A sprung plunger is needed, 300 a year, to push a finished coin cell out of the sealing cup of a small press when the dies part. Taking the cup's top face as zero, it rests on that face and can rise 3 mm; below, it slides in the cup's 17.5 mm bore, whose edge has a 0.5 mm chamfer, and carries an insulating pad whose back lies at -8.5 mm and has a 10 mm hole, 5.5 mm deep. Above is a room 22 mm across with its roof at 19.5 mm, holding a spring of 14 mm bore and 18 mm outside that must be 16.5 mm long at rest, where it gives 86 N, rising to 126 N; an M10 screw can also be run down through the roof's centre to force out a stuck cell, and electrolyte may reach the part.

The ejector has to stay square in the cup, carry the spring and stop at both ends of 3 mm. I turn it in one piece from 420 stainless, because electrolyte can reach it.

The foot is 17.4 mm across and 8.5 mm long, with 0.1 mm play in the cup. Fully raised, it still has 4.5 mm guided between the chamfers. A flange of 21.5 mm reaches 1.5 mm past the bore's chamfer all round and so rests on the cup; at 3 mm thick it also puts the spring's seat 16.5 mm under the roof.

The 13 mm stem keeps the spring in line and ends 3 mm below the roof, so it sets the upper stop. Its end is wide enough for the M10 screw to press on.

Underneath, a 10.09 mm spigot grips the pad's 10 mm hole. It is 5 mm long, 0.5 mm less than the hole, so the pad's back bears on the foot.

CAD program (build123d, mm):

```python
"""Ejector. The part's z = 0 is the foot's lower face, 8.5 mm below the cup's top face; heights such as CUP_Z are from the bench."""

from build123d import *

LOOSE = 0.1
SOFT_TIGHT = 0.09  # interference with the PTFE pad, on the diameter
EDGE = 0.5  # chamfer
HOLDER_Z = 251
UPPER_Z = 214
CUP_Z = 207.5
HOLDER_SHANK = 12
HOLDER_POCKET = 4
EJECTOR_ROOF_Z = HOLDER_Z - HOLDER_SHANK + HOLDER_POCKET
CUP_SHANK_L = 9.5
CUP_BORE = 17.5
EJECTOR_FLANGE_D = 21.5
EJECTOR_FLANGE_T = 3
EJECTOR_STEM_D = 13
EJECTOR_TRAVEL = 3
PAD_T = 7.5
PAD_HOLE_D = 10
PAD_SPIGOT_L = 5
CUP_TOP = UPPER_Z + CUP_SHANK_L


def half_section(*corners):
    """The sketch of a turned shape, from corners (diameter, z)."""
    with BuildSketch(Plane.XZ) as sketch:
        Polygon(*[(d / 2, z) for d, z in corners], align=None)
    return sketch.sketch


def stepped(start, *steps):
    """The half section of a stepped shaft that begins at z = start; each step is (diameter, z of its end)."""
    corners, z = [(0, start)], start
    for d, end in steps:
        corners += [(d, z), (d, end)]
        z = end
    return half_section(*corners, (0, z))


def rims(builder, *circles):
    """The round edges at each (diameter, z)."""
    return [
        edge
        for edge in builder.edges().filter_by(GeomType.CIRCLE)
        if any(abs(2 * edge.radius - d) < 1e-3 and abs(edge.arc_center.Z - z) < 1e-3 for d, z in circles)
    ]


foot, spigot = CUP_Z + PAD_T, PAD_HOLE_D + SOFT_TIGHT
flange, top = CUP_TOP - foot, EJECTOR_ROOF_Z - EJECTOR_TRAVEL - foot
with BuildPart() as ejector:
    revolve(stepped(0, (CUP_BORE - LOOSE, flange), (EJECTOR_FLANGE_D, flange + EJECTOR_FLANGE_T), (EJECTOR_STEM_D, top)), Axis.Z)
    # The spigot is knurled to grip the pad, and drawn smooth
    revolve(stepped(-PAD_SPIGOT_L, (spigot, 0)), Axis.Z)
    chamfer(rims(ejector, (spigot, -PAD_SPIGOT_L), (CUP_BORE - LOOSE, 0), (EJECTOR_STEM_D, top)), EDGE)

result = ejector.part
```
